Between a gear motor and a wheel axle we need a floating piece that passes torque but no side load. The two may stand 0.2 mm out of line in any direction. Torque is 0.6 N m rated and 1.0 at peak, and reverses often. It runs greased, in a closed housing with a 24 mm bore.

Datum: the face of the motor's hub, z = 0, on the common axis. The hub, of hard anodised aluminium, is 17 mm across. Two dogs stand on it along x, 2.42 wide and 2.5 high, from radius 5.5 with round ends out to the rim. The motor's 4 mm shaft ends flush with the dogs.

The stainless axle comes from the other side with a tang 3.45 thick in x, cut from an 8 mm journal. It reaches from z 3.7 down to z 0.5, where its flanks have a 0.4 lead-in, and has a 4.6 mm bore. No thrust may reach the motor. Make 400 a year.

This is the middle of an Oldham coupling: notches slide along the dogs, and a slot square to them slides along the tang. Sliding under load on aluminium and steel asks for phosphor bronze. The disc is turned on a bar's end, and slot and notches are milled in one set-up, which keeps them square to each other.

It is 17 mm across, like the hub, and 3 mm thick. That leaves 0.7 mm of end room in the 3.7 between hub and tang root, so it cannot push on the motor.

The notches are 2.5 wide and reach in to radius 5.2, 0.3 beyond the dogs, which covers the 0.2 offset. The slot is 3.5 x 10, with 0.05 of play on the tang. A 4.8 mm eye is 0.4 clear round the shaft when the two are in line, and still about 0.2 at the full offset.

At 1 N m each tang flank takes about 190 N on 4.1 mm2, some 46 MPa on average and more at the outer edge.

The part in FreeCAD (millimetres):

```python
"""Coupling disc. Floats between hub and axle, in lithium grease: its notches slide along the hub's dogs, and its slot, square to them, along the axle's tang."""

import FreeCAD as App
import Part
from FreeCAD import Vector

COUPLING_D, COUPLING_FLOAT = 17, 0.3  # an Oldham coupling passes torque only, and lets axle and motor stand this far out of line
DISC_T = 3
DISC_EYE = 4.8
DISC_SLOT = (3.5, 10)
DISC_CORNER = 1.1
DISC_NOTCH = 2.5
DOG_IN = 5.5


def rod(d, z0, z1):
    return Part.makeCylinder(d / 2, z1 - z0, Vector(0, 0, z0))


def dog_pair(width, inner):
    """Two round-ended fingers along x, which reach from beyond the coupling's rim in to a radius."""
    r = width / 2
    outer = COUPLING_D - inner
    x0, x1 = inner + r, outer - r
    finger = Part.Face(Part.Wire([
        Part.LineSegment(Vector(x0, -r, 0), Vector(x1, -r, 0)).toShape(),
        Part.Arc(Vector(x1, -r, 0), Vector(outer, 0, 0), Vector(x1, r, 0)).toShape(),
        Part.LineSegment(Vector(x1, r, 0), Vector(x0, r, 0)).toShape(),
        Part.Arc(Vector(x0, r, 0), Vector(inner, 0, 0), Vector(x0, -r, 0)).toShape(),
    ]))
    return [finger, finger.rotated(Vector(0, 0, 0), Vector(0, 0, 1), 180)]


disc = rod(COUPLING_D, 0, DISC_T)
disc = disc.cut(rod(DISC_EYE, 0, DISC_T))

slot = Part.makeBox(*DISC_SLOT, DISC_T, Vector(-DISC_SLOT[0] / 2, -DISC_SLOT[1] / 2, 0))
corners = [e for e in slot.Edges if e.BoundBox.ZLength > DISC_T / 2]
disc = disc.cut(slot.makeFillet(DISC_CORNER, corners))

for finger in dog_pair(DISC_NOTCH, DOG_IN - COUPLING_FLOAT):
    disc = disc.cut(finger.extrude(Vector(0, 0, DISC_T)))

result = disc.removeSplitter()
Part.show(result)
```
